- Hinge pin for two pivots in a drive carrier: a closing lever and a release button.
- Heights are taken from the carrier's underside; the carrier is 7.6 mm high.
- Carrier: two walls about 1.3 mm thick with 1.6 mm holes in line. Underside recess 2.5 mm wide and 0.45 mm deep; 90 degree countersink, 2.3 mm wide, in the top.
- Lever bore 1.65 mm, button bore 1.75 mm; both must keep turning freely after fitting.
- Nothing may stand out above or below, since neighbouring carriers slide past.
- Worst load: 53 N across the pin at the lever, shared by two ears next to the walls.
- Fitted from below, never removed. Indoor air.
- Two in each product: 400,000 a year.

At this number a cold-headed pin in stainless 304 is the plain choice: the head costs no cutting, and the metal needs no coating that could rub off in the bore.

The shank is 1.55 mm. In double shear it sees 53 / (2 x 1.89 mm²) = 14 MPa. The head, 2.3 mm wide and 0.45 mm high, fills the depth of the underside recess. From there the pin runs 7.15 mm to the top face.

The tail is flared to 2.3 mm in the countersink, so it holds without standing out. Flaring a solid end could swell the shank inside the pivot. The tail is therefore hollow, 1.1 mm across and 1.1 mm deep. The hollow ends inside the top wall, and the shank stays solid where lever or button turns on it.

The model, in CadQuery:

```python
"""Pivot pin, head down, drawn as fitted, with its tail flared.

Z = 0 is where the head meets the shank, 0.45 mm above the carrier's underside.
Before fitting, the tail is a straight tube 1.55 mm wide and about 0.1 mm longer, so that it passes the 1.6 mm holes.
"""

import cadquery as cq

FRAME_H = 7.6
PIN_D = 1.55
PIN_TAIL_D = 2.3
PIN_HOLLOW_D, PIN_HOLLOW_L = 1.1, 1.1  # as on a semi-tubular rivet, so that the shank keeps its size when the tail is set
PIN_HEAD_D, PIN_HEAD_H, PIN_SINK = 2.3, 0.45, 0.45
PIN_L = FRAME_H - PIN_SINK

pin = (
    cq.Workplane("XZ")
    .polyline([
        (0, -PIN_HEAD_H),
        (PIN_HEAD_D / 2, -PIN_HEAD_H),
        (PIN_HEAD_D / 2, 0),
        (PIN_D / 2, 0),
        (PIN_D / 2, PIN_L - (PIN_TAIL_D - PIN_D) / 2),
        (PIN_TAIL_D / 2, PIN_L),
        (0, PIN_L),
    ])
    .close()
    .revolve(360, (0, 0), (0, 1))
    .faces(">Z")
    .workplane(origin=(0, 0, PIN_L))
    .cskHole(PIN_HOLLOW_D, PIN_HOLLOW_D + PIN_TAIL_D - PIN_D, 90, depth=PIN_HOLLOW_L)
)

result = pin
```
